- Job: carries a two-hole paper punch, forms its paper table and holds the dies. 200,000 a year, for dry rooms.
- Datum: x = 0 midway between the punches, y = 0 on their line (rear positive), z = 0 at the desk.
- Punches: 5.94 mm, at x = ±40, wandering up to 0.02 mm. Each presses the table with 500 N.
- Two steel brackets, 18 mm wide, are fixed for good behind the punches. Their undersides lie at z = 18 from y = -13 to 51, with a 3 mm paper gap beneath.
- Each bracket's paper stop, 4 mm wide, stands at y = 12 to 13.9 and reaches z = 14.4.
- A plastic tray carries the base at z = 1.8. Its lugs, 8 mm long with tips at z = 5.3 to 5.7, snap in at x = 0, front and rear.
- A housing on the tray, 17.8 mm wide and up to z = 6.35, crosses at y = 0.
- The palm presses down as far back as y = 94.
- The lever's hinge pulls each bracket up with 435 N at y = -13.

The base has to be a table, a die and a frame at once, so I press it from one 1.52 mm sheet of DC01 as an upturned pan. The skirt slopes 7 degrees and the corners are round, so that it draws and leaves the tool. It reaches back to y = 101, behind the palm, so a push straight down cannot tip it.

Two embossed pads lift the brackets 3 mm above the table at z = 15, which makes the paper gap. Their sides slope so that the sheet can stretch over them.

The die holes are 6.03 mm, 0.045 mm a side over the punch and more than its wander. They are reamed after the brackets are welded on, in line with the punch guides. Round each die runs a well 1.8 mm deep. It stiffens the sheet where 500 N presses, and takes the end of the paper stop so that no sheet slips under.

The skirt has a 10 x 2.2 mm slot for each lug, and notches that clear the housing by 0.5 mm.

The part in CadQuery (millimetres):

```python
"""Base."""

from math import asin, cos, radians, sin, tan

import cadquery as cq

HOLE_D = 6
SPACING = 80
SIDES = (-SPACING / 2, SPACING / 2)
DIE_D = HOLE_D + 0.03
SHEET = 1.52
WALL = 1.8
LUG_L = 8
LUG_SLOT, LUG_SLOT_Z, LUG_SLOT_R = (LUG_L + 2, 2.2), 5.65, 0.6
BASE_PLAN = dict(half=57, front=-25, waist=35, rear=101, side_r=280, rear_r=300, corner_r=17)
BASE_FRONT_R, BASE_EDGE_R, SKIRT_SLOPE = 9, 3.5, 7
TABLE_Z, DECK_Z, RAMP_FROM, RAMP_TO, RAMP_R = 15, 16.5, 51.5, 56, 4
PAPER_GAP = 3
PAD_Z = TABLE_Z + PAPER_GAP
PAD_W, PAD_FRONT, PAD_END, PAD_CORNER_R, PAD_SLOPE, EMBOSS_R = 21, 16.5, 57, 5, 30, 2
MARK_L, MARK_W, MARK_Y, MARK_DEPTH = 27, 5, 7, 0.8
WELL_W, WELL_END, WELL_R, WELL_DEPTH, BOSS_D = 18, 15.2, 5, 1.8, 9.2
BAR_W, BAR_T, BAR_Z = 14, 2.5, 1.2
BAR_PLAY = 0.25
BUMP_H = 0.7
BARB_H = 1.2
HOUSING_T = 1.2
CHANNEL_Z = BAR_Z + BAR_T + BAR_PLAY
HOUSING_W, HOUSING_Z = 2 * (BAR_W / 2 + BUMP_H + HOUSING_T), CHANNEL_Z + HOUSING_T


def shield(inset, half, front, waist, rear, side_r, rear_r, corner_r):
    """Plan of the base: parallel sides that curve in behind the waist to a bowed rear edge."""
    front += inset
    half, rear, side_r, rear_r, corner_r = (size - inset for size in (half, rear, side_r, rear_r, corner_r))
    turn = asin((rear + 1 - waist) / side_r)
    (mid_x, mid_y), (end_x, end_y) = (
        (half - side_r + side_r * cos(a), waist + side_r * sin(a)) for a in (turn / 2, turn)
    )
    outline = (
        cq.Workplane("XY")
        .moveTo(-half, front)
        .lineTo(half, front)
        .lineTo(half, waist)
        .threePointArc((mid_x, mid_y), (end_x, end_y))
        .lineTo(-end_x, end_y)
        .threePointArc((-mid_x, mid_y), (-half, waist))
        .close()
        .val()
    )
    return (
        cq.Sketch()
        .face(outline)
        .push([(0, rear - rear_r)])
        .circle(rear_r, mode="i")
        .reset()
        .vertices(">Y")
        .fillet(corner_r)
        .reset()
    )


def base_plan(inset=0):
    """Outline of the skirt where it stands on the tray's floor."""
    return shield(inset, **BASE_PLAN).vertices("<Y").fillet(BASE_FRONT_R - inset).reset()


def rounded_rect(width, height, radius):
    """Rectangle with round corners, centred."""
    return cq.Sketch().rect(width, height).vertices().fillet(radius).reset()


def at_sides(x_reach, y_from, y_to, z_from, z_to):
    """Selects the edges that lie wholly in a box at each of the two sides."""
    left, right = (
        cq.selectors.BoxSelector((x - x_reach, y_from, z_from), (x + x_reach, y_to, z_to), boundingbox=True)
        for x in SIDES
    )
    return left + right


def base_form(inset):
    """The solid under the base's outer face (inset 0) or its inner face (inset SHEET)."""
    slope, pad_slope = radians(SKIRT_SLOPE), radians(PAD_SLOPE)
    shift = inset * (DECK_Z - TABLE_Z) / (RAMP_TO - RAMP_FROM) / 2
    table, deck = TABLE_Z - inset, DECK_Z - inset
    form = (
        cq.Workplane("XY")
        .placeSketch(base_plan(inset / cos(slope) - WALL * tan(slope)))
        .extrude(PAD_Z, taper=SKIRT_SLOPE)
    )

    # paper table, and a ramp up to the rear deck
    front, rear = BASE_PLAN["front"] - 5, BASE_PLAN["rear"] + 5
    side = (
        cq.Workplane("YZ")
        .polyline([(front, 0), (rear, 0), (rear, deck), (RAMP_TO + shift, deck),
                   (RAMP_FROM + shift, table), (front, table)])
        .close()
        .extrude(SPACING, both=True)
        .edges(cq.selectors.NearestToPointSelector((0, RAMP_FROM + shift, table)))
        .fillet(RAMP_R + inset)
        .edges(cq.selectors.NearestToPointSelector((0, RAMP_TO + shift, deck)))
        .fillet(RAMP_R - inset)
    )
    form = form.intersect(side)

    def on_rim(edge):
        """True for the outer edges of the top, not for the lines across it at the ramp."""
        c = edge.Center()
        across = abs(c.x) < 1 and RAMP_FROM - 5 < c.y < RAMP_TO + 5
        return c.z > table - 1 and not across

    form = form.edges().filter(on_rim).fillet(BASE_EDGE_R - inset)

    # pads for the brackets
    less = inset / cos(pad_slope) - 2 * tan(pad_slope)
    pad = (
        cq.Workplane("XY", origin=(0, (PAD_FRONT + PAD_END) / 2, TABLE_Z - 2))
        .placeSketch(rounded_rect(PAD_W - 2 * less, PAD_END - PAD_FRONT - 2 * less, PAD_CORNER_R - less))
        .extrude(PAPER_GAP + 2 - inset, taper=PAD_SLOPE)
        .faces(">Z")
        .edges()
        .fillet(EMBOSS_R - inset)
    )
    for x in SIDES:
        form = form.union(pad.translate((x, 0, 0)))
    form = form.edges(
        at_sides(PAD_W / 2 + 0.5, PAD_FRONT - 0.5, PAD_END + 0.5, table - 0.1, deck + 0.25)
    ).fillet(EMBOSS_R - SHEET + inset)

    # a well round each die boss stiffens the table there, and takes the end of the paper stop
    more = inset * tan(radians(45 / 2))
    floor = table - WELL_DEPTH
    boss_r = BOSS_D / 2 - more
    well = (
        cq.Workplane("XY", origin=(0, (WELL_END - WELL_W / 2) / 2, table))
        .placeSketch(rounded_rect(WELL_W + 2 * more, WELL_END + WELL_W / 2 + 2 * more, WELL_R + more))
        .extrude(-WELL_DEPTH, taper=45)
        .cut(cq.Solid.makeCone(boss_r + WELL_DEPTH, boss_r, WELL_DEPTH, cq.Vector(0, 0, floor)))
    )
    for x in SIDES:
        form = form.cut(well.translate((x, 0, 0)))
    reach = more + 0.1
    well_box = (WELL_W / 2 + reach, -WELL_W / 2 - reach, WELL_END + reach)
    form = (
        form.edges(at_sides(*well_box, floor - 0.1, floor + 0.1))
        .fillet(EMBOSS_R - SHEET + inset)
        .edges(at_sides(*well_box, table - 0.1, table + 0.1))
        .fillet(EMBOSS_R - inset)
    )

    # sunk centre mark
    mark = (
        cq.Workplane("XY", origin=(0, MARK_Y, table))
        .slot2D(MARK_L + inset, MARK_W + inset)
        .extrude(-MARK_DEPTH, taper=45)
    )
    return form.cut(mark)


base = base_form(0).cut(base_form(SHEET))
base = base.cut(cq.Workplane("XY").box(4 * SPACING, 4 * SPACING, 2 * WALL))

# notches over the tray's housing
base = base.cut(
    cq.Workplane("XY")
    .box(2 * SPACING, HOUSING_W + 1, 2 * (HOUSING_Z + BARB_H) + 1)
    .edges("|X")
    .fillet(1)
)

# slots for the tray's lugs
lug_slot = (
    cq.Workplane("XY")
    .box(LUG_SLOT[0], 3 * SHEET, LUG_SLOT[1])
    .edges("|Y")
    .fillet(LUG_SLOT_R)
)
for y in (BASE_PLAN["front"] + 1.5 * SHEET, BASE_PLAN["rear"] - 1.5 * SHEET):
    base = base.cut(lug_slot.translate((0, y, LUG_SLOT_Z)))

# die holes of ISO 838
base = base.cut(
    cq.Workplane("XY").pushPoints([(x, 0) for x in SIDES]).circle(DIE_D / 2).extrude(PAD_Z)
)

result = base
```
